A flat carrier runs up and down inside a vacuum valve, on four small ball bearings in grooves at its sides. Design the piece that holds one bearing on the carrier's edge.

Measured outward from that edge:
- The carrier is 10 mm thick, with a 5 mm hole, 11 mm deep, in its edge. A 5.5 mm hole through the carrier's thickness, centred 12 mm in, crosses the end of that hole and vents it.
- The bearing is a 625: bore 5, outside 16, width 5, inner ring 8.5 mm over its shoulder.
- The groove is 16.3 mm wide. It starts at 1 mm and its stainless floor is at 9 mm. The whole bearing must run inside it.
- The same piece limits the carrier's sideways float to 0.7 mm each way, by touching the floor.
- Side load on the bearing: up to 50 N.
- Ultra-high vacuum, baked at 150 °C, no grease, no loose fasteners.
- Quantity: 1,200 a year.

The end of this axle rubs on a stainless floor without grease, which rules out stainless for it. Aluminium bronze CuAl10 runs dry there without galling.

It is a turned pin with a collar. The shank is 5.03 mm by 10 mm and presses into the carrier's hole, so there is nothing to work loose. Its inner end opens into the vent hole, so no gas is trapped behind it. The 7.5 mm collar is smaller than the bearing's 8.5 mm inner ring, so it touches only that ring. Its 1.5 mm thickness puts the bearing between 1.5 and 6.5 mm, wholly inside the groove. The journal is 5.005 mm, a light press in the bearing.

The tip ends at 8.5 mm, which leaves 0.5 mm to the floor. The bearing's middle is 4 mm out, so 50 N bends the shank with 200 N·mm, or 16 MPa. Both ends have 0.5 mm chamfers to start the presses.

CAD program (FreeCAD, mm):

```python
"""Axle. Carries a guide bearing; its tip guides the carrier (DRIVER below) on the floor of the groove (TRACK)."""

import FreeCAD as App
import Part
from FreeCAD import Vector

PRESS = 0.03
RING_PRESS = {5: 0.005, 20: 0.01}
BODY_W = 310
EDGE_T = 12
TRACK_DEPTH = 8
TRACK_PLAY = 0.5
ROOM_W = BODY_W - 2 * EDGE_T
MOUTH_W = ROOM_W + 2 * TRACK_DEPTH
DRIVER_X = ROOM_W / 2 - 1
AXLE_D, AXLE_SHANK, AXLE_COLLAR_D, AXLE_COLLAR_T = 5, 10, 7.5, 1.5
AXLE_TIP = MOUTH_W / 2 - TRACK_PLAY - DRIVER_X


def steps(start, *lengths):
    """A stepped round along z, from start through each (diameter, end)."""
    rounds = []
    for d, end in lengths:
        rounds.append(Part.makeCylinder(d / 2, end - start, Vector(0, 0, start)))
        start = end
    return rounds[0].multiFuse(rounds[1:]).removeSplitter()


axle = steps(-AXLE_SHANK, (AXLE_D + PRESS, 0), (AXLE_COLLAR_D, AXLE_COLLAR_T), (AXLE_D + RING_PRESS[AXLE_D], AXLE_TIP))
rims = [e for e in axle.Edges
        if isinstance(e.Curve, Part.Circle)
        and min(abs(e.CenterOfMass.z + AXLE_SHANK), abs(e.CenterOfMass.z - AXLE_TIP)) < 1e-4]

result = axle.makeChamfer(0.5, rims)
Part.show(result)
```
